On our driverless stacker three 4.5 mm sensor leads climb from the deck to the sensor head, in reach of anyone standing there. Design what covers them; 300 a year, indoors.

Measure from the front face of the mast upright, a vertical flat 55 wide, and from that flat's outer edge. The leads come up through a 22 mm hole, 25 ahead of the face and 23 in from the edge. The steel deck plate slopes at 15°, rising toward the upright, and its top meets the upright 1,230 above the floor. The head's shell begins at 1,680. A 16 mm round grab rail runs fore and aft at 1,435, with its axis 51 in from the edge, from 81 to 9 ahead of the face. It needs a hold there, because people lean on it. A clear guard, 4 thick, is screwed on after welding and covers the inner 10 of the flat from 1,232 to 1,738.

The leads need a closed path about half a metre long, and the rail needs something stiff to be welded to. Square tube does both with no forming: 40 × 40 × 2 in S235, sawn to length. Its 36 mm inside takes the three leads easily.

Centred 23 in from the upright's edge, the tube's inner side lies at 43, exactly where the 16 mm rail with its axis at 51 touches it. The back lies flat on the upright, with 3 mm of the flat left outside and 12 inside, of which the guard leaves only 2 free. The welds therefore fill the grooves at the tube's rounded back corners, and the inner one may stand out no more than 2 mm past the tube's side. So a pull on the rail passes into the mast and doesn't bend the tube.

The foot is mitred at 15° to stand on the sloping deck plate all round. The tube is 465 long on its centreline and ends at 1,690, 10 above the lower edge of the head's shell, so no lead is exposed between them.

CAD program (CadQuery, mm):

```python
"""Cable duct. The origin is on the tube's centreline, at the top of the deck plate; z runs up, and x runs aft to the upright's face at x = 20."""

import math
import cadquery as cq


def cos(degrees):
    return math.cos(math.radians(degrees))


def tan(degrees):
    return math.tan(math.radians(degrees))


SEAM_X = -95
DECK_Z = 1190
DECK_SLOPE = 15
MAST_X = 31
DUCT = 40
DUCT_WALL = 2
DUCT_TOP = 1690
DECK_PLATE_T = 6


def deck_height(x):
    return DECK_Z + (x - SEAM_X) * tan(DECK_SLOPE)


def bar(width, height, r):
    """A square bar that stands on z = -DUCT, with upright edges of radius r."""
    return (
        cq.Workplane("XY", origin=(0, 0, -DUCT))
        .rect(width, width)
        .extrude(height)
        .edges("|Z")
        .fillet(r)
    )


length = DUCT_TOP - deck_height(MAST_X - DUCT / 2) - DECK_PLATE_T / cos(DECK_SLOPE)

# Everything below the sloping top of the deck plate
below_deck = (
    cq.Workplane("XZ")
    .polyline([
        (-DUCT, -DUCT * tan(DECK_SLOPE)),
        (DUCT, DUCT * tan(DECK_SLOPE)),
        (DUCT, -2 * DUCT),
        (-DUCT, -2 * DUCT),
    ])
    .close()
    .extrude(DUCT, both=True)
)

duct = (
    bar(DUCT, length + DUCT, 2 * DUCT_WALL)
    .cut(bar(DUCT - 2 * DUCT_WALL, length + DUCT, DUCT_WALL))
    .cut(below_deck)
)

result = duct
```
